Two upright ribs, one each side of a truck's steered drive wheel, hold down the plate under which the drive unit hangs. Origin on the ground at the fork heel; x toward the operator, y across, z up, in mm.

- Welded at its ends to a bulkhead at x = 464 and a curved skirt, whose inside is at x = 877 here, from z = 30 to 283.
- Above the skirt a hood slopes in, from x = 870 to about 855 at z = 346.
- Drive plate: underside at z = 346, 15 thick, with M8 x 30 screws at x = 500, 650 and 800, y = 197.5.
- A castor shelf is welded on at y = 205, z = 225 to 237.
- The drive unit turns within a radius of 175 about x = 655, y = 0.
- A castor pin with a 28 head enters from the centre at x = 495, z = 133.5.
- Load on each rib: 3.2 kN upward, and 1.6 kN lengthwise at the floor.
- Ground clearance: at least 25. 400 a year.

The wheel pushes the plate up, off the ribs, so the screws work in tension: 3.2 / 3 = 1.07 kN each, and braking adds 1.6 x 346 / 300 = 1.8 kN at an end screw. They need real thread in the rib's top edge. I take 15 mm S355 plate, which centres on the screw line with its outer face at y = 205 and leaves 3.5 beside each M8 thread. The threads are 18 deep, and the screws reach 15 into them. The inner face at 190 is 15 clear of the turning drive unit.

The rib is laser cut, then drilled and tapped in a jig. It runs from z = 30 to 346, which is far deeper than the load needs; the depth simply joins skirt, shelf and plate in one piece. The top corner slopes from x = 877 back to 830, and so stays inside the hood.

A 32 hole passes the pin's head with 2 all round. There is also a window of 80 x 90 behind the bulkhead.

The model, in OpenSCAD:

```openscad
// Drive rib, drawn lying flat: x is the truck's x, y its height above the ground, and z runs through the plate's thickness from 0 to 15.

$fn = 96;

BELLY = 30;
BULKHEAD_X = [454, 464];
SKIRT_TOP = 283;
RIB_Y = [190, 205];  // ribs and drive plate
PLATE_Z = [346, 361];
PLATE_SCREWS = [500, 650, 800];
CASTOR_X = 690;
CASTOR_Z = 120;
SHIM = 1;  // shims set the castors to the drive wheel
CASTOR_SHIMS = 6;  // over each castor; one comes out for each millimetre that the drive tyre wears
CASTOR_LEVER = 195;
CASTOR_ARM_T = 15;
CASTOR_PACK = CASTOR_SHIMS * SHIM;
CASTOR_PIVOT = [CASTOR_X - CASTOR_LEVER, CASTOR_Z + CASTOR_PACK + CASTOR_ARM_T / 2];
PITCH = 1.25;  // M8

end = 877;
t = RIB_Y[1] - RIB_Y[0];
eps = 0.01;

module rect(xs, ys, r) {
    translate([xs[0] + r, ys[0] + r])
        offset(r = r)
            square([xs[1] - xs[0] - 2 * r, ys[1] - ys[0] - 2 * r]);
}

// Blind threads going up from z = 0, with the core hole and drill point beyond them.
module tapped(d, depth) {
    core = (d - PITCH) / 2;
    floor_z = depth + 2.5 * PITCH;
    rotate_extrude()
        polygon([
            [0, -eps], [d / 2, -eps], [d / 2, depth],
            [core, depth], [core, floor_z], [0, floor_z + 0.6 * core]
        ]);
}

difference() {
    linear_extrude(t)
        difference() {
            polygon([
                [BULKHEAD_X[1], BELLY],
                [end, BELLY],
                [end, SKIRT_TOP - 15],
                [830, PLATE_Z[0]],
                [BULKHEAD_X[1], PLATE_Z[0]]
            ]);
            rect([500, 580], [190, 280], 20);
            translate(CASTOR_PIVOT) circle(d = 32);  // lets the castor arm's pin in
        }

    for (x = PLATE_SCREWS)
        translate([x, PLATE_Z[0], t / 2])
            rotate([90, 0, 0])
                tapped(8, 18);
}
```
